This is the middle housing of a 40 mm square servo motor. Datum: front face, on the axis; x right, y up, seen from the shaft end; depths run rearwards.

- Stator: 35.96 mm across, enters from the front, lies 5 to 22.5 mm deep. A 2.5 mm pin keys it underneath, 7 mm deep.
- Front flange and rear bracket, 31 mm apart: spigots 35.97 and 34.97 mm, 2.2 mm long, with 0.8 mm cord O-rings.
- On a 46 mm circle: M3 × 30 screws to the flange at 45° and 225°; 7 mm M4 heads pass at 135° and 315°.
- Rear M2 screws: ±(17.4, 10), ±(−10, 17.4), ±(−17.8, 10.4).
- 2.5 mm dowels: front (17.4, 12), rear (−10.3, −17.6).
- Top: rubber plug 7.6 × 3 mm at x 4.5, 27.7 deep; M2 at x 11.5, 13 and 28 deep; M3 earth at x 12.6, 20.5 deep.

It takes 0.48 N m and 31 W, under coolant. 12,000 a year.

The section hardly changes along the length, so I extrude it in 6063-T6, saw it and bore it. The aluminium also carries the 31 W away.

The 34 mm raw bore is opened to 36 mm for the stator and 35 mm behind it. The 0.5 mm shoulder between them stops the stator at 22.5 mm, and 0.04 mm of play takes the bond.

Each mouth has an O-ring recess 0.6 mm deep, which squeezes the cord by 23 %. The front lead-in opens to 37.8 mm, wider than the ring's 37.6 mm.

Two corners are cut back to leave 3.66 mm round the M4 axes, against a head radius of 3.5 mm. This thins the wall to 1.3 mm at the stator and 0.4 mm at the front lip.

The other corners stay full for the M3 screws. Counterbores 7.5 mm deep let these reach 6.5 mm into the flange. The earth screw gets a 6.5 mm spot face, kept free of paint.

CAD program (FreeCAD, mm):

```python
"""Frame, with its front face at z = 0 and +Z toward the shaft end, so depths are negative.

The Z_ stations are measured from the motor's mounting face, 7 mm in front of the frame.
"""

from math import cos, radians, sin, tan

import FreeCAD as App
import Part
from FreeCAD import Vector

Z_FRAME = -7
Z_BRACKET = -38
Z_STACK = -12
SIDE = 40
CORNER_R = 1.2
RELIEF_AT, RELIEF_R, RELIEF_EDGE_R = 12.5, 4, 0.8  # clears the 7 mm head of an ISO 4762 M4 in each mounting hole
BOLT_CIRCLE = 46
MOUNT_ANGLES, TIE_ANGLES = (135, 315), (45, 225)
LEAD_IN = 0.3
M2 = 2
M3 = 3
M3_CLEAR = 3.4
TIE_SINK_D = 5.8
TIE_SINK_DEPTH = 7.5
END_SCREW_X, END_SCREW_Y = 17.4, 10
END_TAP_DEPTH, TAP_RUN_OUT, SHORT_RUN_OUT = 4.6, 1.2, 0.8
DOWEL_D = 2.5
DOWEL_SEAT = 2.48
DOWEL_SLIP = 2.55
DOWEL_DEPTH = 3.3
REAM_STOCK = 0.2
FRAME_DOWEL, BRACKET_DOWEL = (17.4, 12), (-10.3, -17.6)
FRAME_LENGTH = Z_FRAME - Z_BRACKET
STATOR_D, REAR_BORE, EXTRUDED_BORE = 36, 35, 34
RING_RECESS_W = 1.1
RING_RECESS_H = 0.6
RING_LEAD_ANGLE = 30
Z_STATOR_KEY, STATOR_KEY_L = -14, 3  # a pin through the underside
POWER_Y, Z_POWER_WINDOW, POWER_WINDOW_L, POWER_WINDOW_W = 4.5, -34.7, 7.4, 2.8
POWER_SCREW_Y, Z_POWER_SCREWS, POWER_TAP_DEPTH = 11.5, (-35, -20), 3.8
EARTH_Y, Z_EARTH, EARTH_TAP_DEPTH, EARTH_SPOT_D, EARTH_SPOT_DEPTH = 12.6, -27.5, 4.7, 6.5, 0.1  # M3 on a bare spot face
SHEET, SHEETS = 0.35, 50
STACK = SHEET * SHEETS
CAP_SCREW_X = 17.8
CAP_SCREW_Y = 10.4
HALF = SIDE / 2
Z_STACK_END = Z_STACK - STACK
DOWN = Vector(0, 0, -1)


def polar(radius, angle):
    return radius * cos(radians(angle)), radius * sin(radians(angle))


TIE_HOLES = [polar(BOLT_CIRCLE / 2, a) for a in TIE_ANGLES]
CAP_SCREWS = [(-CAP_SCREW_X, CAP_SCREW_Y), (CAP_SCREW_X, -CAP_SCREW_Y)]
BRACKET_SCREWS = [(END_SCREW_X, END_SCREW_Y), (-END_SCREW_Y, END_SCREW_X), (-END_SCREW_X, -END_SCREW_Y), (END_SCREW_Y, -END_SCREW_X)]


def body_outline(relieved=()):
    """The square of the body, with a relief at the corners that lie at these angles."""
    full = [(HALF, HALF, CORNER_R)]
    relief = [(HALF, RELIEF_AT, RELIEF_EDGE_R), (RELIEF_AT, RELIEF_AT, RELIEF_R), (RELIEF_AT, HALF, RELIEF_EDGE_R)]
    corners = []
    for a in (45, 135, 225, 315):
        turn = App.Rotation(Vector(0, 0, 1), a - 45)
        for x, y, r in relief if a in relieved else full:
            corners.append((turn.multVec(Vector(x, y, 0)), r))

    # each corner is square, so its arc starts and ends one radius away from it
    arcs = []
    for i, (p, r) in enumerate(corners):
        back = (corners[i - 1][0] - p).normalize()
        ahead = (corners[(i + 1) % len(corners)][0] - p).normalize()
        middle = p + (back + ahead) * (r * (1 - 0.5**0.5))
        arcs.append((p + back * r, middle, p + ahead * r))

    edges = []
    for i, arc in enumerate(arcs):
        edges.append(Part.Arc(*arc).toShape())
        edges.append(Part.makeLine(arc[2], arcs[(i + 1) % len(arcs)][0]))
    return Part.Wire(edges)


def half_section(*points):
    """A closed outline of (radius, z) points, to be revolved about Z."""
    corners = [Vector(r, 0, z) for r, z in points]
    return Part.Face(Part.makePolygon(corners + corners[:1]))


def drilled(d, depth, point=140):
    """A blind hole that goes down from the origin and ends in the drill's point."""
    section = half_section((0, 0), (d / 2, 0), (d / 2, -depth), (0, -depth - d / 2 / tan(radians(point / 2))))
    return section.revolve(Vector(0, 0, 0), Vector(0, 0, 1), 360)


def reamed(d):
    """A blind dowel hole, with the drilled hole running on under the reamer."""
    hole = drilled(DOWEL_D - REAM_STOCK, DOWEL_DEPTH + 0.6)
    return hole.fuse(Part.makeCylinder(d / 2, DOWEL_DEPTH, Vector(0, 0, 0), DOWN)).removeSplitter()


def tapped(d, pitch, depth, run_out=TAP_RUN_OUT):
    """A blind tapped hole: the thread at its major diameter, then the core hole."""
    hole = drilled(d - pitch, depth + run_out)
    return hole.fuse(Part.makeCylinder(d / 2, depth, Vector(0, 0, 0), DOWN)).removeSplitter()


def frame_section():
    """The extruded section: two full corners with the tie holes, two relieved for the mounting screws."""
    wires = [body_outline(MOUNT_ANGLES), Part.Wire(Part.makeCircle(EXTRUDED_BORE / 2))]
    for x, y in TIE_HOLES:
        wires.append(Part.Wire(Part.makeCircle(M3_CLEAR / 2, Vector(x, y, 0))))
    return Part.makeFace(wires, "Part::FaceMakerBullseye")


def frame_faces():
    """(radius, z) of the bores, each run from its open end inward. The recess at each mouth takes an O-ring, and its lead-in opens wider than the ring."""
    seat_r, rear_r, shoulder, end = STATOR_D / 2, REAR_BORE / 2, Z_STACK_END - Z_FRAME, -FRAME_LENGTH
    w, h, c, slope = RING_RECESS_W, RING_RECESS_H, 0.15, LEAD_IN / tan(radians(RING_LEAD_ANGLE))
    return {
        "stator seat": [(seat_r + h + LEAD_IN, 0), (seat_r + h, -slope), (seat_r + h, -w), (seat_r + c, -w), (seat_r, -w - c), (seat_r, shoulder), (rear_r, shoulder)],
        "rear recess": [(rear_r + h + LEAD_IN, end), (rear_r + h, end + slope), (rear_r + h, end + w), (rear_r, end + w)]}


def placed(shape, x, y, z, tilt=0):
    """A copy of the shape, tilted about X and moved to this point."""
    return shape.transformed(App.Placement(Vector(x, y, z), App.Rotation(Vector(1, 0, 0), tilt)).toMatrix())


def on_top(shape, x, z):
    """A copy of the shape on the top side, with z measured from the mounting face."""
    return placed(shape, x, HALF, z - Z_FRAME, -90)


def slot(length, width):
    """A slot about the origin, with its overall length along X."""
    r = width / 2
    x = length / 2 - r
    return Part.Face(Part.Wire([
        Part.makeLine(Vector(-x, -r, 0), Vector(x, -r, 0)),
        Part.Arc(Vector(x, -r, 0), Vector(x + r, 0, 0), Vector(x, r, 0)).toShape(),
        Part.makeLine(Vector(x, r, 0), Vector(-x, r, 0)),
        Part.Arc(Vector(-x, r, 0), Vector(-x - r, 0, 0), Vector(-x, -r, 0)).toShape()]))


faces, end = frame_faces(), -FRAME_LENGTH
frame = frame_section().extrude(Vector(0, 0, end))
bore = half_section((0, 0), *faces["stator seat"], *faces["rear recess"][::-1], (0, end))
frame = frame.cut(bore.revolve(Vector(0, 0, 0), Vector(0, 0, 1), 360))

holes = [Part.makeCylinder(TIE_SINK_D / 2, TIE_SINK_DEPTH, Vector(x, y, end)) for x, y in TIE_HOLES]
end_hole = tapped(M2, 0.4, END_TAP_DEPTH)
holes += [placed(end_hole, x, y, end, 180) for x, y in BRACKET_SCREWS + CAP_SCREWS]
dowel_hole = reamed(DOWEL_SLIP)
holes += [placed(dowel_hole, *FRAME_DOWEL, 0), placed(dowel_hole, *BRACKET_DOWEL, end, 180)]
holes.append(Part.makeCylinder(DOWEL_SEAT / 2, STATOR_KEY_L, Vector(0, -HALF, Z_STATOR_KEY - Z_FRAME), Vector(0, 1, 0)))
frame = frame.cut(holes)

window = slot(POWER_WINDOW_L, POWER_WINDOW_W).extrude(Vector(0, 0, -6))
frame = frame.cut(on_top(window, POWER_Y, Z_POWER_WINDOW))
power_hole = tapped(M2, 0.4, POWER_TAP_DEPTH, SHORT_RUN_OUT)
for z in Z_POWER_SCREWS:
    frame = frame.cut(on_top(power_hole, POWER_SCREW_Y, z))
earth_spot = Part.makeCylinder(EARTH_SPOT_D / 2, EARTH_SPOT_DEPTH, Vector(0, 0, 0), DOWN)
frame = frame.cut(on_top(earth_spot, EARTH_Y, Z_EARTH))
frame = frame.cut(on_top(tapped(M3, 0.5, EARTH_TAP_DEPTH, SHORT_RUN_OUT), EARTH_Y, Z_EARTH))

result = frame.removeSplitter()
Part.show(result)
```
